- What it does: joins one landing leg to the belly of a spray drone.
- Datum: underside of the belly shell, on the leg's axis.
- Shell: 2.5 mm thick plastic that must not be crushed. It closes the sealed electronics bay above. Three 9.7 mm holes lie on a 19 mm radius, 120 degrees apart.
- The load-bearing plate's underside is 5 mm above the datum. M4-size screws go up into it through those holes, with their heads 11 mm below the datum.
- Leg: tube, 22.2 mm across, ending at the datum. It is straight for 33 mm, then bends. An M4 cross bolt passes it 22 mm down, fore and aft. One of the three holes lies square to the bolt, outboard on the front legs and inboard on the rear ones.
- Worst landing: 200 N up and 100 N along the ground in any direction, acting 483 mm below the datum and 158 mm outboard of it.
- Mud, chemicals, washing.
- Four per drone, 4,000 a year.

At worst the landing's two forces add up to 100 N x 0.483 m + 200 N x 0.158 m = 80 N m at the belly. Glass-filled nylon takes that in a modest section: a ring of 30 mm outside and 23 mm inside sees about 46 MPa. The screw bosses need more than their own round section. One screw can carry 80 N m / 28.5 mm = 2.8 kN, 4.1 mm outside the barrel, which bends the boss's root with 11.5 N m. Below the flange a round boss alone would meet the barrel in a neck only about 3 mm wide; with the flange it would have some 95 mm³ of section modulus and see about 120 MPa, while damp PA6-GF30 breaks near 110 MPa. A web 9 mm wide and 11 mm deep therefore joins each boss to the barrel; with its draft that gives about 210 mm³ and 55 MPa. At 4,000 a year it is injection moulded, and only the cross bolt's hole is drilled.

Three bosses rise 5 mm through the shell's holes and bear directly on the plate. The screws therefore clamp nylon against metal, and the thin shell carries none of their pull. The leg must not press on it either: the bore is open at the top, and the 4.5 mm holes in tube and socket let the tube rise 0.5 mm before the 4 mm bolt stops it. With the socket's cross hole 22 mm down, like the tube's, the tube would end flush with the shell and bear on it first. The socket's hole is therefore drilled 23 mm down. All four legs, with what they carry, hang 1 mm lower than the brief has them, and 0.5 mm is still clear when the bolt takes the thrust. Below, the same bosses run down 11 mm to the screw heads. A 36 mm flange, 4 mm thick, backs the shell. It reaches 18 mm from the axis and the shell's holes reach 23.9 mm, so a 0.25 mm gap round each boss lies open to washing water. Polyurethane sealant closes it: it is put round each boss before the socket goes up, smoothed off under the shell, and renewed whenever a socket is changed.

The barrel is 32 mm deep, nearly all of the leg's straight length, because depth lowers the side pressure on the tube. Its bore tapers to leave about 0.1 mm at the mouth, where the leg bears hardest. Two flat pads give the bolt's head and nut square seats.

The part in CadQuery (millimetres):

```python
"""Leg socket."""

import math
import cadquery as cq

INCH = 25.4
DRAFT = 1.0
CLEAR = {3: 3.4, 4: 4.5, 5: 5.5}
SKIN = 2.5
FLOOR_GAP = 2.5  # room for screw and rivet heads under the lower plate
TUBE_D = 7 / 8 * INCH
TUBE_R = TUBE_D / 2
LEG_SOCKET_H, LEG_SCREW_R, LEG_BOLT_Z, LEG_SEAT = 32, 19, 23, 16.8  # the tube's own hole is 22 from its end, so the leg hangs 1 clear of the shell
LEG_BOSS_R, LEG_BOSS_H = 4.6, 11  # the bosses reach up through the shell and bear on the lower plate; sealant closes the gap round them
LEG_WEB_W = 9  # a web joins each boss to the barrel


def tan(degrees):
    return math.tan(math.radians(degrees))


def disc(radius, height, taper):
    return cq.Workplane("XY").circle(radius).extrude(height, taper=taper)


def pilot(d, at, depth):
    """A moulded screw hole with draft, d across at half its depth."""
    radius = d / 2 + abs(depth) / 2 * tan(0.55)
    return cq.Workplane("XY", origin=at).circle(radius).extrude(depth, taper=0.55)


drilled = True

socket = disc(18, -4, 3).union(disc(15, -LEG_SOCKET_H, 0.6))

web = (
    cq.Workplane("XY")
    .center(LEG_SCREW_R / 2, 0)
    .rect(LEG_SCREW_R, LEG_WEB_W)
    .extrude(-LEG_BOSS_H, taper=DRAFT)
)
hole = pilot(CLEAR[4], (LEG_SCREW_R, 0, SKIN + FLOOR_GAP), -LEG_BOSS_H - SKIN - FLOOR_GAP)

for angle in (0, 120, 240):
    for height in (-LEG_BOSS_H, SKIN + FLOOR_GAP):
        boss = disc(LEG_BOSS_R, height, DRAFT).translate((LEG_SCREW_R, 0, 0))
        socket = socket.union(boss.rotate((0, 0, 0), (0, 0, 1), angle))
    socket = socket.union(web.rotate((0, 0, 0), (0, 0, 1), angle))
    socket = socket.cut(hole.rotate((0, 0, 0), (0, 0, 1), angle))

# seats of the cross bolt
seats = cq.Workplane("XY").rect(11, 2 * LEG_SEAT).extrude(-LEG_SOCKET_H + 3, taper=0.6)
socket = socket.union(seats).cut(disc(TUBE_R + 0.4, -LEG_SOCKET_H, 0.55))

if drilled:
    bolt = (
        cq.Workplane("XZ", origin=(0, 0, -LEG_BOLT_Z))
        .circle(CLEAR[4] / 2)
        .extrude(20, both=True)
    )
    socket = socket.cut(bolt)

result = socket
```
